The four arms of a small quadcopter meet under its circuit boards. This part lies on top of the arm roots, and the frame's bottom plate lies beneath them.

Positions are in mm from the aircraft's centre, nose toward -y.

- Eight M3 screws come up through the arm roots and end in this part, at (±29.3, -32.0), (±28.7, -19.0), (±28.1, 19.0) and (±27.4, 32.0).
- Four M3 screws rise from it to carry the boards, on a 30.5 mm square about the centre. They must stay tight when the boards are off.
- Each motor lifts with 22 N, 116 mm out from the middle of its root screws.
- The frame's plates and arms are sized for carbon-epoxy laminate of 50 GPa or more, and must not fly in a softer sheet.
- Any one arm can be taken out while the others stay clamped.
- Room in plan: 74 x 84 mm. Four frame standoffs, 5 mm thick at this height, stand in it at (±13, ±40), and the wire guards on the arms start 12 mm out from the middle of the root screws.
- Low mass and low price matter. 2,000 are needed a year.

Each arm brings 22 N x 116 mm = 2.55 N m to its root, and this plate closes the sandwich that holds it. A flat part with twelve holes suits drilling and routing from sheet, with no tooling. I take 2 mm carbon-epoxy laminate, 3K twill, of 50 GPa or more. Phenolic laminate is cheaper, but at about 7 GPa it is some seven times too soft for this frame.

Sheet this thin holds no useful thread, so all twelve holes are 4.2 mm, for the knurled shanks of M3 press nuts. Eight nuts take the arm screws, two to an arm, so each arm comes loose by itself. The other four lock the board screws to the plate.

The outline is 67 x 75 mm. It follows the screws, and leaves at least 2 mm of sheet outside the outermost holes. Between the arms it is cut in on all four sides, where nothing needs clamping. A 25 mm window in the middle saves another 1.5 g, and still leaves 7 mm to the board-screw holes.

The model, in OpenSCAD:

```openscad
// Clamp plate.

$fn = 96;

PRESS_NUT_SHANK = 4.2;
CLAMP_T = 2;
WING_X = 33.5;
WING_Y = 39;
// x, y and radius of each corner
CLAMP_QUARTER = [[23, 7, 8], [WING_X, 16, 5], [WING_X, WING_Y - 1.5, 5], [26, WING_Y - 1.5, 4], [10, 22, 10]];
CLAMP_HALF = concat([for (c = reversed(CLAMP_QUARTER)) [c[0], -c[1], c[2]]], CLAMP_QUARTER);
CLAMP_WINDOW_D = 25;
ROOT_X = 29;
ROOT_Y = 25.5;
FRONT_SWEEP = 32;
REAR_SWEEP = 38;
ROOT_PITCH = 13;
ROOT_SKEW = 55;
BUTT_GAP = 0.04;
BUTT_Y = 6.5;
BUTT_X = (BUTT_GAP / 2 - ROOT_X + BUTT_Y * sin(FRONT_SWEEP)) / cos(FRONT_SWEEP);
REAR_ROOT_X = BUTT_GAP / 2 - BUTT_X * cos(REAR_SWEEP) + BUTT_Y * sin(REAR_SWEEP);
STACK_PITCH = 30.5;

function reversed(list) = [for (i = [len(list) - 1 : -1 : 0]) list[i]];

function unit(v) = v / norm(v);

// The corners of a whole outline from those of one half.
function both_sides(half) = concat(half, [for (c = reversed(half)) [-c[0], c[1], c[2]]]);

// The arc that rounds corner p, between its neighbours a and b.
function corner_arc(a, p, b, r) =
    let (
        u = unit(a - p),
        v = unit(b - p),
        half = acos(u * v) / 2,
        centre = p + unit(u + v) * r / sin(half),
        start = p + u * r / tan(half) - centre,
        from = atan2(start[1], start[0]),
        turn = sign(v[0] * u[1] - v[1] * u[0]) * (180 - 2 * half),
        steps = ceil($fn * abs(turn) / 360)
    )
    [for (i = [0 : steps]) centre + r * [cos(from + turn * i / steps), sin(from + turn * i / steps)]];

// A polygon with a radius at each corner.
module outline(corners) {
    n = len(corners);
    points = [for (c = corners) [c[0], c[1]]];
    polygon([
        for (i = [0 : n - 1])
            each corner_arc(points[(i + n - 1) % n], points[i], points[(i + 1) % n], corners[i][2])
    ]);
}

// The two root screws of an arm.
module root_holes(x, end, sweep) {
    translate([x, end * ROOT_Y])
        rotate(end * (sweep + ROOT_SKEW))
            for (way = [-1, 1])
                translate([way * ROOT_PITCH / 2, 0])
                    circle(d = PRESS_NUT_SHANK);
}

module arm_screws() {
    for (side = [0, 1])
        mirror([side, 0, 0]) {
            root_holes(ROOT_X, -1, FRONT_SWEEP);
            root_holes(REAR_ROOT_X, 1, REAR_SWEEP);
        }
}

module stack_holes() {
    for (sx = [-1, 1], sy = [-1, 1])
        translate([sx * STACK_PITCH / 2, sy * STACK_PITCH / 2])
            circle(d = PRESS_NUT_SHANK);
}

linear_extrude(height = CLAMP_T)
    difference() {
        outline(both_sides(CLAMP_HALF));
        circle(d = CLAMP_WINDOW_D);
        arm_screws();
        stack_holes();
    }
```
